A drone's main current bars carry 44.4 V, some of them whenever the battery is plugged in. Cover them, so that a dropped tool can't bridge them while someone works on the plugs.

Datum: top face of the block that carries the bars, on its centreline. The block runs from x = -96 to 80 and is 38 wide. The bars fill x = -88 to 70 and y = -14 to 14, and are 2 high. Screw heads on them reach z = 3.8.

Sockets stand up from the bars: one of 16 x 33 at x = -78, and six of 10 x 21 at x = -58, -15, 2, 19, 36 and 53. Two flat tabs of a switch come in over the edge y = -19, each 9 wide, 14 apart about x = -40.5, with their tops at z = 3.5.

The block has pilot holes for 2.2 mm screws at x, y = -92, -9 and 76, 9. The bars get warm, not hot. 20 a year.

The cover has to insulate and fit closely round seven sockets, and 20 a year is far too few for a mould. It is sintered in PA12 and left unpainted.

It is a shallow box with the block's outline, 176 x 38 and 5.7 high. A roof of 1.2 mm leaves 4.5 mm inside, so the screw heads at 3.8 have 0.7 mm of air. The windows are 0.6 mm larger than the sockets, and bridges of 6.4 mm or more remain between them. At the large socket only a narrow edge is left on each side, but the 1.2 mm wall below it holds it.

The bars end short of the block, so both ends of the cover stay solid and take the two screws at opposite corners. Their heads sink into 5 mm counterbores. One notch, 24 wide and 3.8 high, lets both switch tabs in with 0.3 mm above them.

The part in CadQuery (millimetres):

```python
"""Bus cover. Shuts in the bars and their screws; only the sockets stand through it."""

import cadquery as cq

BUS_X = (-96, 80)
BUS_WIDTH = 38
BUS_T = 2
BUS_COVER_H, BUS_COVER_WALL, BUS_CORNERS = 5.7, 1.2, (4, 9)  # corner screws: from the block's ends and from its middle
QS8 = (16, 33, 22, 18, 16, 6)
XT90 = (10, 21, 17, 11, 11, 4.4)
OUTLETS = {"pack": -78, "board": -58, "front right": -15, "rear right": 2, "pusher": 19, "rear left": 36, "front left": 53}  # x
BARS = {"minus": (1, -88, 70, (-66.5, -24.5, 64)), "plus": (-1, -39, 70, (-24.5, 64)), "feed": (-1, -88, -42, (-66.5,))}  # side, x from, x to, x of the screws
SWITCH_AT = (-40.5, -240)
SWITCH_TAB = (9, 16, 1.5)
SWITCH_TAB_PITCH = 14
PAN_HEAD = {2.2: (4.2, 1.8), 2.9: (5.5, 2.4)}
CLEARANCE = {2: 2.4, 2.2: 2.5, 2.9: 3.2, 3: 3.4, 4: 4.5}
STANDING = (True, True, False)
OUTLET_SIZES = {name: QS8 if name == "pack" else XT90 for name in OUTLETS}
BUS_COVER_SCREWS = [(BUS_X[0] + BUS_CORNERS[0], -BUS_CORNERS[1]), (BUS_X[1] - BUS_CORNERS[0], BUS_CORNERS[1])]


def square_on(x, y, z):
    """A pad or a pocket between limits."""
    return cq.Workplane("XY", origin=(x[0], y[0], z[0])).box(x[1] - x[0], y[1] - y[0], z[1] - z[0], centered=False)


def wide(size, middle=0):
    return middle - size / 2, middle + size / 2


wall = BUS_COVER_WALL
cover = square_on(BUS_X, wide(BUS_WIDTH), (0, BUS_COVER_H))
cover = cover.cut(square_on((BARS["minus"][1] - 0.5, BARS["minus"][2] + 0.5), wide(BUS_WIDTH - 2 * wall), (0, BUS_COVER_H - wall)))
for x, (thick, width, *_) in zip(OUTLETS.values(), OUTLET_SIZES.values()):
    outlet = (
        cq.Workplane("XY", origin=(x, 0, 0))
        .box(thick + 0.6, width + 0.6, BUS_COVER_H, centered=STANDING)
        .edges("|Z")
        .fillet(2)
    )
    cover = cover.cut(outlet)
cover = cover.cut(
    square_on(
        wide(SWITCH_TAB_PITCH + SWITCH_TAB[0] + 1, SWITCH_AT[0]),
        (-BUS_WIDTH / 2, -BUS_WIDTH / 2 + wall),
        (0, BUS_T + SWITCH_TAB[2] + 0.3),
    )
)
cover = (
    cover.copyWorkplane(cq.Workplane("XY", origin=(0, 0, BUS_COVER_H)))
    .pushPoints(BUS_COVER_SCREWS)
    .cboreHole(CLEARANCE[2.2], PAN_HEAD[2.2][0] + 0.8, 1.7)
)

result = cover
```
